- Function: one end of a driven dough roller. It runs in a bearing and takes a pull-out crank.
- Datum: the roller tube's end face; distances run outward.
- Tube: seat 21 mm, grade H6, 15 mm deep.
- Bearing: acetal, 14 mm bore, from 0.3 to 4.3 mm. It carries up to 255 N, the crank's side load included.
- Cover: outer face at 16.8 mm, with a 15 mm hole. Nothing may stand out past it.
- Crank: an 8 mm rod with a 3 mm cross pin, 12 mm long. The rod's tip is 9.5 mm beyond the pin's middle. It must push in and pull out by hand, and stop at a fixed depth.
- Torque: 3 N m.
- It sits beside dough, so no lead.
- 100,000 a year.

One turned piece of C45 does three jobs, and C45 contains no lead.

The plug is ground 0.022 to 0.031 mm over 21 mm and pressed into the tube. It is masked when the rest is nickelled, since plating would change the fit. A 0.4 mm chamfer leads it in.

The journal is 13.8 mm, 0.2 mm under the acetal bore. It ends 16.3 mm out, 0.5 mm inside the cover's face.

The crank's rod enters an 8.2 mm bore, 18 mm deep. Its pin drops into a cross slot 3.2 mm wide and 9 mm deep, and the slot's floor stops it with 1 mm left beyond the rod's tip. The slot starts 3 mm outside the bearing, so the running surface is unbroken. Each end of the pin presses with about 3 N m / (2 x 5 mm) = 300 N, close to the slot's floor, where the prongs are stiff.

The part in CadQuery (millimetres):

```python
"""Socket journal. z runs outward from the middle of the machine; the roller tube's end face is at z = ROLLER_END = 73.7."""

from math import radians, tan
import cadquery as cq

SPAN = 150
HALF = SPAN / 2
LEAD = 0.4  # chamfer on ends that are pressed or pushed in
BUSH_RUN = 0.2
END_PLAY, FLANGE_T = 0.3, 1
ROLLER_END = HALF - FLANGE_T - END_PLAY
PLUG_D, PLUG_L, PRESS = 21, 15, 0.025
BIG_D = 14
SOCKET_END = 90
SOCKET_D = 8.2
SOCKET_L = 18
SLOT_W = 3.2
SLOT_L = 9


def socket(depth):
    """The room for the crank's tip and lugs in a journal that ends at z = SOCKET_END."""
    r = SOCKET_D / 2
    floor = SOCKET_END - depth
    bore = (
        cq.Workplane("XZ")
        .polyline([(0, floor - r / tan(radians(70))), (r, floor), (r, SOCKET_END), (0, SOCKET_END)])
        .close()
        .revolve(360, (0, 0), (0, 1))
    )
    slot = cq.Workplane("XY", origin=(0, 0, SOCKET_END)).rect(2 * BIG_D, SLOT_W).extrude(-SLOT_L)
    return bore.union(slot)


def plug(*steps):
    """A plug that is pressed into a roller tube, with its journal and further steps outside it."""
    piece = (
        cq.Workplane("XY", origin=(0, 0, ROLLER_END - PLUG_L))
        .circle((PLUG_D + PRESS) / 2)
        .extrude(PLUG_L)
    )
    for d, start, end in steps:
        piece = piece.union(
            cq.Workplane("XY", origin=(0, 0, start)).circle(d / 2).extrude(end - start)
        )
    return piece.faces("<Z or >Z").edges().chamfer(LEAD)


journal = plug((BIG_D - BUSH_RUN, ROLLER_END, SOCKET_END)).cut(socket(SOCKET_L))

result = journal
```
